Design the cover over the driver board on the inner side of the left knee drive. It keeps fingers and dirt off the electronics, and the wearer's leg may rub on it.

Datum: the knee axis and the housing's inner face. x runs to the rear, y up, heights toward the wearer.
- The board is 95 wide. Its lower edge is a rounded V, from y 63.5 in the middle to y 87.5 at the sides; its top is at y 151.5. Its face is at height 8.6.
- M3 threads lie behind holes in the board at x ±43.5, y 96. These screws also hold the board. Two more hold it at x ±43.5, y 146, and their heads stand 1.65 off its face.
- The drive's outer cover meets yours at height 0. It is 100 wide, and its top slopes from y 156 in front to y 188 at the rear. It has an M3 insert at x 42, y 160.
- Below, the shank's round head turns within 48 of the axis.
- The leg leaves you 25 mm of height.

We build 50 a year, and appearance matters.

At 50 a year a mould for one handed cover doesn't pay, so it is printed in PA12 and painted.

It is a tray with 2 mm walls, 13 high, which leaves 2.4 mm between its floor and the board, and 0.75 over the heads of the board's own two screws. Its lower edge repeats the board's V and begins at y 61, 13 clear of the turning shank head. Its top follows the outer cover's slope, so the two close in one line.

Two posts, 7.5 across, reach down to the board at the M3 threads. Their countersunk screws clamp cover and board together, and the heads lie flush where the leg rubs. A third post, 8.5 across, goes down to the outer cover's insert; its screw head is sunk 10 deep.

The outer edge is rounded at 3 mm for the wearer's leg. A hollow dome, 44 across, stands out by 8, which makes 21 in all. A shallow ring is cut into the face below it.

The model, in CadQuery:

```python
"""Inner cover A. Z runs away from the wearer: the cover's face is at z 0, and the housing's inner face, the brief's height 0, is at z 13."""

import math
import cadquery as cq

SLANT = math.tan(math.radians(18))  # of the covers' tops
MODULE_R, MODULE_LOW = 50, 156  # round end; height of the slanted top at its low side
COVER_WALL = 2
INNER_APEX, INNER_SLOPE = 58, 0.56  # the inner cover's V clears the link at full flexion
KNEE_PAD_AT, KNEE_PAD_D, KNEE_PAD_H, SEAM_W, SEAM_DEPTH = (0, 136), 44, 8, 1, 0.5
HOUSING_IN = 13
MOTOR_AT = (0, 93)
BOARD_Z = 4.4
COVER_SCREWS = [(x, 96) for x in (-43.5, 43.5)]
HOOD_POST = (42, 160)


def outline(*corners):
    """A polygon; a corner's third number is its radius."""
    points = [c[:2] for c in corners]
    sketch = cq.Sketch().polygon(points + points[:1])
    for x, y, r in corners:
        sketch = sketch.reset().vertices(cq.selectors.NearestToPointSelector((x, y, 0))).fillet(r)
    return sketch.reset()


def turned(at, profile):
    return (
        cq.Workplane("XZ", origin=(*at, 0))
        .polyline(profile)
        .close()
        .revolve(360, (0, 0, 0), (0, 1, 0))
    )


def module_top(x):
    return MODULE_LOW + (x + MODULE_R) * SLANT


def inner_outline(inset=0):
    x, apex = MODULE_R - inset, INNER_APEX + 1.15 * inset
    tops = [module_top(side * x) - 1.05 * inset for side in (1, -1)]
    return outline(
        (0, apex, 20 - inset),
        (x, apex + x * INNER_SLOPE, 8 - inset),
        (x, tops[0], 6.5 - inset),
        (-x, tops[1], 6.5 - inset),
        (-x, apex + x * INNER_SLOPE, 8 - inset),
    )


def inner_shell():
    """The cover over the driver board, with its outer face at z 0."""
    cavity = (
        cq.Workplane("XY", origin=(0, 0, COVER_WALL))
        .placeSketch(inner_outline(COVER_WALL))
        .extrude(HOUSING_IN - COVER_WALL)
    )
    bosses = cq.Workplane("XY", origin=(0, 0, 1)).pushPoints(COVER_SCREWS).circle(7.5 / 2).extrude(BOARD_Z - 1)
    post = cq.Workplane("XY", origin=(0, 0, 1)).center(*HOOD_POST).circle(8.5 / 2).extrude(HOUSING_IN - 1)
    return (
        cq.Workplane("XY")
        .placeSketch(inner_outline())
        .extrude(HOUSING_IN)
        .faces("<Z")
        .edges()
        .fillet(3)
        .cut(cavity)
        .union(bosses)
        .union(post)
        # the "back" plane looks down, with its x reversed
        .copyWorkplane(cq.Workplane("back"))
        .pushPoints(COVER_SCREWS)
        .cskHole(3.4, 2 * 1.12 * 3, 90)
        .copyWorkplane(cq.Workplane("back"))
        .pushPoints([(-HOOD_POST[0], HOOD_POST[1])])
        .cboreHole(3.4, 6.2, HOUSING_IN - 3)
    )


r = KNEE_PAD_D / 2
pad = turned(KNEE_PAD_AT, [(0, -KNEE_PAD_H), (r - 7, -KNEE_PAD_H), (r - 2, -KNEE_PAD_H + 3), (r, 0), (0, 0)])
pad_hollow = turned(
    KNEE_PAD_AT,
    [
        (0, COVER_WALL - KNEE_PAD_H),
        (r - 7.5, COVER_WALL - KNEE_PAD_H),
        (r - 3.6, -KNEE_PAD_H + 4.3),
        (r - 2.2, 0),
        (r - 2.2, COVER_WALL),
        (0, COVER_WALL),
    ],
)
seam = (
    cq.Workplane("XY")
    .center(*MOTOR_AT)
    .circle((KNEE_PAD_D - 6) / 2 + SEAM_W)
    .circle((KNEE_PAD_D - 6) / 2)
    .extrude(SEAM_DEPTH)
)

result = inner_shell().union(pad).cut(pad_hollow).cut(seam)
```
